A 2 g RC servo needs a pinion on its motor shaft, 0.7 mm across with eight knurled ridges 0.04 mm high, that stays on without slipping at 0.2 mN·m of stall torque and up to 45,000 rpm. It drives an acetal wheel (42 teeth, module 0.15, 20°, no shift, addendum 1.2 modules) 3.975 mm away at 4.2:1; counted from the shaft's end downward, the wheel lies between 0.25 and 1.05 mm and the motor's nose at 1.55 mm. The lower part turns in a 2.3 mm hole, the wheel is dropped into mesh from above, and 200,000 servos a year take one each.

A ratio of 4.2 to a 42-tooth wheel gives ten teeth. So few would be undercut and weak, so the profile is shifted out by half a module. That also gives the 3.975 mm centre distance and leaves about 0.28 mm of plastic between bore and tooth root.

The tooth force is only 0.2/0.75 = 0.27 N, an estimated 5 MPa at the root. Strength does not call for metal, and PA6 against an acetal wheel avoids running like on like at the fastest mesh. A micro-moulded part needs no cutting.

The 0.68 mm bore is pressed over the knurl, whose ridges bite into the nylon and carry the torque. A small cone at the lower end starts the press. At 1.3 mm long, the pinion covers the whole wheel face and stays 0.25 mm off the motor's nose. The upper 0.15 mm of the teeth is bevelled, above the working face, to guide the wheel in. The tip diameter of 1.94 mm clears the hole.

The model, in FreeCAD:

```python
"""Motor pinion. z = 0 is its lower end, toward the motor; its top, at z = 1.3, is level with the shaft's end."""

from math import acos, cos, degrees, radians, sin, tan

import FreeCAD as App
import Part
from FreeCAD import Vector

SLIP = 0.02
FINE_MODULE = 0.15
PRESSURE_ANGLE = 20
MOTOR_PINION = 10
PINION_SHIFT, ROOT_ROUND = 0.5, 0.3  # in modules
PINION_FORM = (PINION_SHIFT, 0.95, 1.35)
BACKLASH = 0.01  # in each mesh
LEAD_IN, TOOTH_LEAD = 0.2, 0.15  # at the gears' bores, and at the upper ends of the pinions' teeth
PINION_L = 1.3
PINION_PRESS = 0.02
MOTOR_SHAFT_D = 0.7


def polar(radius, angle):
    return Vector(radius * cos(radians(angle)), radius * sin(radians(angle)), 0)


def end_bevel(inner, outer, top, drop):
    """The ring that bevels the upper end of teeth, from one radius out to another."""
    profile = Part.makePolygon([
        Vector(inner, 0, top),
        Vector(outer, 0, top - drop),
        Vector(outer, 0, top),
        Vector(inner, 0, top),
    ])
    return Part.Face(profile).revolve(Vector(0, 0, 0), Vector(0, 0, 1), 360)


def tooth_radii(module, teeth, form):
    """Root and tip."""
    shift, addendum, dedendum = form
    return module * (teeth / 2 + shift - dedendum), module * (teeth / 2 + shift + addendum)


def gear_outline(module, teeth, form, z, turn=0):
    """Involute spur teeth with round roots; the first is centred on +x, or so many degrees past it."""
    pitch, pressure = module * teeth / 2, radians(PRESSURE_ANGLE)
    base, (root, tip) = pitch * cos(pressure), tooth_radii(module, teeth, form)

    def half_tooth(radius):
        roll = acos(min(base / radius, 1))
        at_pitch = (2 * form[0] * module * tan(pressure) - BACKLASH / 2) / (2 * pitch)
        return 90 / teeth + degrees(at_pitch + tan(pressure) - pressure - tan(roll) + roll)

    foot = root + ROOT_ROUND * module
    start = max(base, foot)
    flank = [start + (tip - start) * (k / 4) ** 1.5 for k in range(5)]
    edges = []
    for k in range(teeth):
        centre, gap = turn + k * 360 / teeth, turn + (k + 0.5) * 360 / teeth
        for side in (-1, 1):
            for radii in (flank[:3], flank[2:]):
                edges.append(Part.Arc(*[polar(r, centre + side * half_tooth(r)) for r in radii]).toShape())
            if foot < base:
                edges.append(Part.LineSegment(*[polar(r, centre + side * half_tooth(base)) for r in (foot, base)]).toShape())
        edges.append(Part.LineSegment(polar(tip, centre - half_tooth(tip)), polar(tip, centre + half_tooth(tip))).toShape())
        edges.append(Part.Arc(polar(foot, centre + half_tooth(foot)), polar(root, gap), polar(foot, 2 * gap - centre - half_tooth(foot))).toShape())
    outline = Part.Face(Part.Wire(Part.sortEdges(edges)[0]))
    return outline.translated(Vector(0, 0, z))


def pinion_teeth(module, teeth, z, top):
    """The bevel at their upper ends leads the wheel into mesh, and leaves a flat ring round the bore."""
    root, tip = tooth_radii(module, teeth, PINION_FORM)
    pinion = gear_outline(module, teeth, PINION_FORM, z).extrude(Vector(0, 0, top - z))
    return pinion.cut(end_bevel(root - SLIP, tip + SLIP, top, TOOTH_LEAD))


def make_motor_pinion():
    bore = MOTOR_SHAFT_D - PINION_PRESS
    pinion = pinion_teeth(FINE_MODULE, MOTOR_PINION, 0, PINION_L)
    pinion = pinion.cut(Part.makeCylinder(bore / 2, PINION_L))
    pinion = pinion.cut(Part.makeCone(bore / 2 + LEAD_IN / 2, bore / 2, LEAD_IN))
    return pinion.removeSplitter()


result = make_motor_pinion()
Part.show(result)
```
